Make the sloping top cover for the outer part of a model aircraft's arm, two a year, for dry weather. It lies on two upright 3 mm side frames, 36 mm apart inside and 42 mm outside, for 205.6 mm from its inner end to the arm's tip; the frames are notched 3 mm deep for tabs at 17–33, 64–82, 109–126, 151–168 and 192 mm to the tip. A motor hangs below, its axis crossing the cover 185 mm along and leaning 13° from square to it, and its four M3 screws, up to 8.8 mm off that axis each way and with 7 mm washers, are tightened from above. Lift puts up to 70 N of compression along the arm's top.

Access to the motor screws shapes this plate. I rout it from 3 mm plywood, with five tabs on each side that fill the frames' notches.

Two windows open it up. The inner one, from 10 to 90 mm, is 24 mm wide. The outer one runs from 101 to 198 mm and is 26 mm wide. The washers reach 8.8 + 3.5 = 12.3 mm from the middle, so a half width of 12 mm would cover their edges and 13 mm shows them whole. The window also runs 13 mm past the motor's axis, so a key reaches the outermost screws.

A 7.5 mm bar is left at the tip and 11 mm between the windows, to keep the frames apart. The rails beside the inner window are 6 mm wide. If they carried the 70 N alone, they would see 2 MPa.

The model, in FreeCAD:

```python
"""Arm top."""

import FreeCAD as App
import Part
from FreeCAD import Vector


def line(x, z, angle=0):
    """Where a cross plate lies in a side truss: its outer face starts at x, z and runs at that angle."""
    return App.Placement(Vector(x, z, 0), App.Rotation(Vector(0, 0, 1), angle))


def spot(place, t, v=0):
    """The point t along a line and v outside it."""
    point = place.multVec(Vector(t, v, 0))
    return point.x, point.y


PLY = 3
PLAY = 0.1  # on each side of a tab or slot, for the glue
RELIEF = 1.1  # radius cut into inside corners, so that square edges seat behind a 2 mm cutter
OPEN = 4  # how far an open cut runs out past the edge
ARM_HALF = 21
ARM_TOP = 87
ARM_LOW = 23
ARM_KINK, ARM_KNEE, ARM_RISE, ARM_BELLY, ARM_TIP_DEPTH = 121, 118, 17, 222, 14.5
BELLY = line(*spot(line(ARM_KNEE, ARM_LOW, ARM_RISE), ARM_BELLY), 180 + ARM_RISE)  # runs in from the tip
ROOF_RUN = Vector(*spot(BELLY, 0, -ARM_TIP_DEPTH), 0) - Vector(ARM_KINK, ARM_TOP, 0)
ARM_WINDOW_R = 3
LADDER_HALF = 12
ROOF_TABS = [(17, 33), (64, 82), (109, 126), (151, 168), (192, ROOF_RUN.Length)]
ROOF_WINDOWS = [(10, 90, LADDER_HALF), (101, ROOF_RUN.Length - 7.5, LADDER_HALF + 1)]  # the outer one lets a key at all four motor screws


def window(start, end, half, radius):
    box = Part.makeBox(end - start, 2 * half, PLY, Vector(start, -half, 0))
    return box.makeFillet(radius, [e for e in box.Edges if e.BoundBox.ZLength > PLY / 2])


def notch(x0, x1, y0, y1):
    """Room for a tab, with a relief in each inner corner."""
    room = Part.makeBox(x1 - x0, y1 - y0, PLY, Vector(x0, y0, 0))
    inset = RELIEF * 0.6
    reliefs = []
    for x in (x0 + inset, x1 - inset):
        centre = Vector(x, y0 + inset, 0)
        relief = Part.makeCylinder(RELIEF, PLY, centre)
        relief.rotate(centre, Vector(0, 0, 1), 90)  # keeps the seam inside the notch
        reliefs.append(relief)
    return room.multiFuse(reliefs).removeSplitter()


def tabbed(start, end, half, tabs):
    """A plate that lies between two trusses and reaches through them with its tabs."""
    stops = [start - OPEN, *[t for tab in tabs for t in tab], end + OPEN]
    gaps = [(a, b) for a, b in zip(stops[::2], stops[1::2]) if b - a > OPEN + PLAY]
    plate = Part.makeBox(end - start, 2 * half, PLY, Vector(start, -half, 0))
    for a, b in gaps:
        room = notch(a, b, half - PLY, half + OPEN)
        plate = plate.cut(room).cut(room.mirror(Vector(0, 0, 0), Vector(0, 1, 0)))
    return plate


plate = tabbed(0, ROOF_RUN.Length, ARM_HALF, ROOF_TABS)
for w in ROOF_WINDOWS:
    plate = plate.cut(window(*w, ARM_WINDOW_R))

result = plate.removeSplitter()
Part.show(result)
```
